An actuator lying above a fire monitor's barrel moves the nozzle's sliding sleeve through this part. From the barrel's axis, the actuator's 12 mm rod lies 127 mm up, ends in an M6 thread and pushes or pulls with up to 900 N. The sleeve is 82 mm in diameter behind a flat shoulder that reaches out to 108 mm, with four M5 threads on a 94 mm circle at 45 degrees. At the rear end of the stroke a fixed beam comes within 12 mm of the shoulder, and a fixed probe 13 mm in diameter stands 19 mm to one side of the rod, 128 mm up. Spray and grit are constant; 40 pieces are needed each year.

The push acts square to the arm and bends it like a bracket, so thickness counts most. Between shoulder and beam there are 12 mm. A 9.53 mm plate leaves 2.5 mm free.

I laser-cut it from 6061-T6 and anodise it. A ring, 108 mm outside and 82.4 mm inside, slips over the sleeve and lies on the shoulder under four M5 screws.

From the ring the arm tapers from 57 mm wide to 19 mm. At 900 N this keeps the bending nearly even: 900 × 73 / 863 = 76 MPa where it leaves the ring, and 900 × 25 / 288 = 78 MPa where the taper ends. Pulling also bends the ring across its upper screw holes, with at most 900 × 94 / 385 = 220 MPa, still under yield. The narrow tip also passes the probe with 3 mm to spare. One 6.6 mm hole takes the screw into the rod.

The part in OpenSCAD (millimetres):

```openscad
// Sleeve arm.
// Screwed to the sleeve's shoulder, so that the actuator's rod only pushes and pulls.

$fn = 192;

T10 = 9.53;
CLEAR_5 = 5.5;
CLEAR_6 = 6.6;
ARM_PCD = 94;
SLEEVE_R = [41, 54];
ROD_Z = 127;

eps = 0.01;

// Round holes on a bolt circle.
module circle_of(pcd, count, d, start = 45) {
    for (k = [0 : count - 1])
        rotate(start + 360 * k / count)
            translate([pcd / 2, 0, -eps])
                cylinder(d = d, h = T10 + 2 * eps);
}

// The tapering arm, with its end rounded and its neck filleted.
module outline() {
    half = [[38, 30], [9.5, 102], [9.5, ROD_Z + 10]];

    offset(r = 9) offset(delta = -9)
        offset(r = -30) offset(delta = 30)
            polygon([
                each half,
                for (k = [len(half) - 1 : -1 : 0]) [-half[k][0], half[k][1]]
            ]);
}

module sleeve_arm() {
    difference() {
        linear_extrude(height = T10)
            union() {
                circle(r = SLEEVE_R[1]);
                outline();
            }

        translate([0, 0, -eps])
            cylinder(d = 2 * SLEEVE_R[0] + 0.4, h = T10 + 2 * eps);
        circle_of(ARM_PCD, 4, CLEAR_5);
        translate([0, ROD_Z, -eps])
            cylinder(d = CLEAR_6, h = T10 + 2 * eps);
    }
}

sleeve_arm();
```
